An optical encoder is built and aligned on the bench, then screwed to the back of a motor. This is its body. Heights count from its seat on the motor.

- Motor: a 20 mm bore centres it. Two M3 screws at radius 29.5 mm, at 0° and 180°; it must turn 8° each way before they are tightened.
- Disc shaft: two bearings, 16 mm outside. The rear one has a flange, 18 mm across and 1.1 mm thick, that sets the shaft's height. The glass disc, 34 mm across and 1 mm thick, has its rear face 4.6 mm above that flange's seat.
- Board: 52 mm across, with a sensor 1.4 mm high underneath; 0.15 mm of air between sensor and disc. Three M3 screws at radius 22 mm (30°, 150°, 270°), two 2 mm dowels at radius 22 mm (120°, 300°).
- Lamp: 4.7 mm across, 5.2 mm long above a flange 5.4 mm across, at radius 14.5 mm, 210°, shining rearward; two wires lead outward.
- Keep brake dust from the disc. Room: 72 mm across, 27 mm high; in it, three of the motor's screw heads, 5.5 mm across, stand 3 mm above the seat at radius 33 mm (30°, 150°, 270°). 20,000 a year.

The gap of 0.15 mm governs this part. From the bearing flange's seat to the board's rim it needs 4.6 + 0.15 + 1.4 = 6.15 mm. The seat lies at 14.7 mm and the rim at 20.85 mm, and both are turned in one clamping with the 16.02 mm bearing bore.

Seat and pilot are turned too, but most of the rest can stay as cast, so the body is an A380 die casting. It is a cup, 37 mm inside, which gives the disc 1.5 mm all round. The board closes it as a lid and keeps dust out. A 2 mm deck carries the lamp in a 4.8 mm hole, and a notch in the skirt, 6 mm wide, lets its wires out.

Posts on the cup's wall take the board's screws and dowels. Two feet, 3 mm thick and 68 mm over their ends, have curved slots for the 8° of trim. Turned that far, they pass the motor's screw heads by 1.3 mm. A pilot, 19.96 mm across and 2 mm long, centres the unit and lets it turn.

CAD program (CadQuery, mm):

```python
"""Encoder base. z = 0 is its seat on the motor, and z runs rearward.

Names that end in _AT are distances behind the mounting face at the motor's front; the seat is at ENCODER_AT.
"""

import math
import cadquery as cq

CORE_DRAFT, PIN_DRAFT = 3, 2.2  # degrees: cup, bearing boss, feet and notch; cored slots and the skirt's inside
STOCK = 0.5  # on the casting's machined faces
LEAD_IN = 0.5
ROOT_R = 0.4  # in turned corners
COVER_AT = 156
M3_CLEAR = 3.4
SPIGOT_L = 3.5
SPIGOT_PLAY = 0.04
CAST_R = 0.8  # where the outer wall meets the deck, above and below
SLIP = 0.02
SCREW_ANGLE = 30  # first of the three posts, and of the motor's three screw heads
ENCODER_AT = COVER_AT + SPIGOT_L
DISC_BEARING, DISC_BEARING_AT, DISC_BEARING_FLANGE = (8, 10.6, 16, 5), 164.4, (18, 1.1)  # 688 in front, F688 behind
DISC_WAVE = dict(outside=15.6, bore=12.8, t=0.2, high=0.9)  # 20 N of preload
DISC_SHOULDER_L = 0.5
DISC_SEAT_T = 2
CODE_T = 1
CODE_GAP = 0.15  # the lamp's light strays by up to 2 degrees, which shifts a shadow by 5 um here: an eighth of the pitch of the disc's 2048 lines
MASK_T = 0.5
SENSOR_T = 0.9
TRACK_R, LAMP_ANGLE, LAMP_HOLE = 14.5, 210, 4.8
BASE_D, BASE_SKIRT_D, CUP_D, BASE_DRAFT = 44, 39.4, 37, 1.5
BASE_PILOT_D, BASE_PILOT_L, DECK_FROM, DECK_T, PAD_D = 20, 2, 12.2, 2, 21
POST_R, POST_D, POST_TAP, POST_DRILL = 22, 6.5, 7.5, 9
DOWEL_D = 2
DOWEL_DEPTH = 4
DOWEL_BOSS_D = 5
DOWEL_ANGLE = 120
FOOT_R, FOOT_L, FOOT_W, FOOT_T, TRIM = 29.5, 68, 16.6, 3, 8  # the unit turns 8 degrees each way in its slots
WIRE_NOTCH_W, WIRE_NOTCH_H = 6, 11  # for the lamp's wires
FLANGED_BEARING_AT = DISC_BEARING_AT + DISC_BEARING[3] + DISC_WAVE["high"]
DISC_SHOULDER_AT = FLANGED_BEARING_AT + DISC_BEARING[3]
CODE_AT = DISC_SHOULDER_AT + DISC_SHOULDER_L + DISC_SEAT_T
ENCODER_BOARD_AT = CODE_AT + CODE_T + CODE_GAP + MASK_T + SENSOR_T


def slope(degrees):
    return math.tan(math.radians(degrees))


def polar(radius, degrees):
    return radius * math.cos(math.radians(degrees)), radius * math.sin(math.radians(degrees))


def circle_of(radius, count, first=0):
    return [polar(radius, first + 360 * k / count) for k in range(count)]


POSTS = circle_of(POST_R, 3, SCREW_ANGLE)
DOWELS = circle_of(POST_R, 2, DOWEL_ANGLE)
LAMP = polar(TRACK_R, LAMP_ANGLE)


def turned(corners, angle=360):
    """A closed outline through (radius, z) corners, revolved about z; a third number rounds that corner."""
    points = [corner[:2] for corner in corners]
    outline = cq.Sketch().polygon([*points, points[0]])
    for r, z, *radius in corners:
        if radius:
            nearest = cq.selectors.NearestToPointSelector((r, z, 0))
            outline = outline.reset().vertices(nearest).fillet(radius[0]).reset()
    return cq.Workplane("XZ").placeSketch(outline).revolve(angle, (0, 0, 0), (0, 1, 0))


def mouth(d, z, way=1):
    """Corners of the lead-in of a bore that starts at z."""
    return [(d / 2 + LEAD_IN, z), (d / 2, z + way * LEAD_IN)]


def drill(d, depth, tap, tap_depth):
    """A blind hole that ends in the drill's point, and its thread at the major diameter, or the dowel's plain hole."""
    r = d / 2
    return turned([(0, 0), (tap / 2, 0), (tap / 2, -tap_depth), (r, -tap_depth), (r, -depth), (0, -depth - r * slope(20))])


def step(d, z, way):
    """Corners of the lead-in of a diameter that starts at z and runs that way."""
    return [(d / 2 - LEAD_IN, z), (d / 2, z + way * LEAD_IN)]


BASE_L, BASE_BORE = ENCODER_BOARD_AT - ENCODER_AT, DISC_BEARING[2] + SLIP
PAD = DISC_SHOULDER_AT - DISC_BEARING_FLANGE[1] - ENCODER_AT  # the rear bearing's flange lies here
BASE_FRONT = [(FOOT_L / 2 + 1, 0), ((BASE_PILOT_D - SPIGOT_PLAY) / 2, 0, ROOT_R), *step(BASE_PILOT_D - SPIGOT_PLAY, -BASE_PILOT_L, 1)[::-1]]
BASE_SEAT = [(PAD_D / 2 + 1, PAD), *mouth(BASE_BORE, PAD, -1), (BASE_BORE / 2, -BASE_PILOT_L)]


def wire_notch():
    return (
        cq.Workplane("XY", origin=(0, 0, -1))
        .moveTo(BASE_D / 2, 0)
        .rect(WIRE_NOTCH_W + 2, WIRE_NOTCH_W)
        .extrude(WIRE_NOTCH_H + 1, taper=CORE_DRAFT)
        .rotate((0, 0, 0), (0, 0, 1), LAMP_ANGLE)
    )


def foot_slot():
    """An arc-shaped slot that widens rearward, with half a cone at each end."""
    narrow = M3_CLEAR / 2
    wide = narrow + (FOOT_T + STOCK) * slope(PIN_DRAFT)
    middle = turned(
        [(FOOT_R - narrow, -STOCK), (FOOT_R + narrow, -STOCK), (FOOT_R + wide, FOOT_T), (FOOT_R - wide, FOOT_T)],
        2 * TRIM,
    ).rotate((0, 0, 0), (0, 0, 1), -TRIM)
    end = turned([(0, -STOCK), (narrow, -STOCK), (wide, FOOT_T), (0, FOOT_T)], 180)
    last = end.translate((FOOT_R, 0, 0)).rotate((0, 0, 0), (0, 0, 1), TRIM)
    first = end.rotate((0, 0, 0), (0, 0, 1), 180).translate((FOOT_R, 0, 0)).rotate((0, 0, 0), (0, 0, 1), -TRIM)
    return middle.union(first).union(last)


def base_casting():
    """A cup for the disc on a skirt with two slotted feet, and a boss for the bearings."""
    lean, steep, front, top = slope(BASE_DRAFT), slope(CORE_DRAFT), -BASE_PILOT_L - STOCK, BASE_L + STOCK
    high, deck, pad = top + STOCK, DECK_FROM + DECK_T, PAD + STOCK
    pilot, core, skirt, cup = BASE_PILOT_D / 2 + 0.4, BASE_BORE / 2 - 0.3, BASE_SKIRT_D / 2, CUP_D / 2
    boss = pilot + BASE_PILOT_L * steep
    slot = foot_slot()
    return (
        cq.Workplane("XY", origin=(0, 0, -STOCK))
        .circle(BASE_D / 2)
        .extrude(high, taper=BASE_DRAFT)
        .pushPoints(POSTS)
        .circle(POST_D / 2 + high * lean)
        .extrude(high, taper=BASE_DRAFT)
        .pushPoints(DOWELS)
        .circle(DOWEL_BOSS_D / 2 + high * lean)
        .extrude(high, taper=BASE_DRAFT)
        .union(
            cq.Workplane("XY", origin=(0, 0, -STOCK))
            .placeSketch(cq.Sketch().rect(FOOT_L, FOOT_W).vertices().fillet(4))
            .extrude(FOOT_T + STOCK, taper=CORE_DRAFT)
        )
        .cut(slot)
        .cut(slot.rotate((0, 0, 0), (0, 0, 1), 180))
        .union(turned([(0, front), (pilot, front), (boss, -STOCK), (0, -STOCK)]))
        .cut(turned([(boss, -STOCK), (skirt, -STOCK), (skirt - DECK_FROM * slope(PIN_DRAFT), DECK_FROM, CAST_R), (boss + DECK_FROM * steep, DECK_FROM, 0.5)]))
        .cut(turned([(0, top), (cup + (top - deck) * steep, top), (cup, deck, CAST_R), (PAD_D / 2 + 0.1, deck, 0.5), (PAD_D / 2, pad), (0, pad)]))
        .cut(turned([(0, front), (core, front), (core - (pad - front) * lean, pad), (0, pad)]))
        .cut(wire_notch())
    )


base = base_casting().intersect(
    turned([*BASE_FRONT, *BASE_SEAT[::-1], (BASE_SEAT[0][0], BASE_L), (BASE_FRONT[0][0], BASE_L)])
)
post_hole = drill(2.5, POST_DRILL, 3, POST_TAP)
for x, y in POSTS:
    base = base.cut(post_hole.translate((x, y, BASE_L)))
dowel_hole = drill(DOWEL_D - 0.1, DOWEL_DEPTH + 1, DOWEL_D, DOWEL_DEPTH)
for x, y in DOWELS:
    base = base.cut(dowel_hole.translate((x, y, BASE_L)))
base = base.cut(cq.Workplane("XY", origin=(*LAMP, DECK_FROM)).circle(LAMP_HOLE / 2).extrude(DECK_T))

result = base
```
